A quadcopter's motors bolt to this part, which sits on a moulded mount at the end of each arm. Buyers choose the motor, so it has to take several patterns.

With the rotor axis as datum and x along the arm:
- The mount offers four bosses, 8 mm across, at x ±22.5 and y ±16.3 mm, with clear holes for M2.5 screws.
- Motors have four M3 feet, evenly spaced, on circles of 16, 19, 25 or 30 mm. Some have feet on two of these circles.
- A shaft clip up to 9 mm across hangs below the motor.
- Pull is up to 30 N along the axis, twice the full thrust.
- The mount leaves room for ±27 mm along the arm and ±20 mm across.

Plan for 4,000 a year.

Four slots, each 3.2 mm wide and pointing at the axis, cover every pattern. Their end centres lie 8 and 15 mm out, which is 16 to 30 mm across. They run at 45° to the arm, so a motor with feet on two circles fits as well. The 9.5 mm centre hole clears the shaft clip and leaves 1.65 mm to each slot.

The worst case is a motor with feet on the 16 mm circle. Half of 30 N then acts 16.8 mm inside the mount's screws: 15 × 16.8 = 253 N mm. Across the centre hole, 28.9 mm of width remains, and at 2 mm thickness it sees about 13 MPa. Phenolic laminate is strong enough, and routing it needs no tool of its own.

The outline is 51.6 × 38.4 mm, with 2.7 mm holes over the bosses. Both ends are cut back to x ±19 mm between the screws, where the sheet carries little.

The model, in CadQuery:

```python
"""Motor plate."""

import cadquery as cq

CORNERS = [(1, 1), (-1, 1), (-1, -1), (1, -1)]
M25_CLEAR = 2.7
M3_CLEAR = 3.2
MOTOR_PLATE_T, MOTOR_SCREW = 2, (22.5, 16.3)
MOTOR_PLATE_OUTLINE = [(19, 7, 4), (25.8, 14.3, 2), (25.8, 19.2, 3)]
MOTOR_HOLE_D, MOTOR_BOLTS = 9.5, (16, 30)  # M3 motor feet 16, 19, 25 or 30 apart


def mirrored(points, about="xy"):
    """A whole outline from its first quarter ("xy"), its right half ("y") or its upper half ("x")."""
    if "y" in about:
        points = points + [(-p[0], *p[1:]) for p in reversed(points) if p[0]]
    if "x" in about:
        points = points + [(p[0], -p[1], *p[2:]) for p in reversed(points) if p[1]]
    return points


def four(x, y):
    return [(i * x, j * y) for i, j in CORNERS]


plate = (
    cq.Workplane("XY")
    .polyline([p[:2] for p in mirrored(MOTOR_PLATE_OUTLINE)])
    .close()
    .extrude(MOTOR_PLATE_T)
)
for x, y, radius in MOTOR_PLATE_OUTLINE:
    plate = (
        plate.edges("|Z")
        .filter(
            lambda e: abs(abs(e.Center().x) - x) < 0.01
            and abs(abs(e.Center().y) - y) < 0.01
        )
        .fillet(radius)
    )

slot_length = (MOTOR_BOLTS[1] - MOTOR_BOLTS[0]) / 2 + M3_CLEAR
result = (
    plate.faces(">Z")
    .workplane(origin=(0, 0, MOTOR_PLATE_T))
    .tag("top")
    .polarArray(sum(MOTOR_BOLTS) / 4, 45, 360, 4)
    .slot2D(slot_length, M3_CLEAR)
    .cutThruAll()
    .workplaneFromTagged("top")
    .hole(MOTOR_HOLE_D)
    .workplaneFromTagged("top")
    .pushPoints(four(*MOTOR_SCREW))
    .hole(M25_CLEAR)
)
```
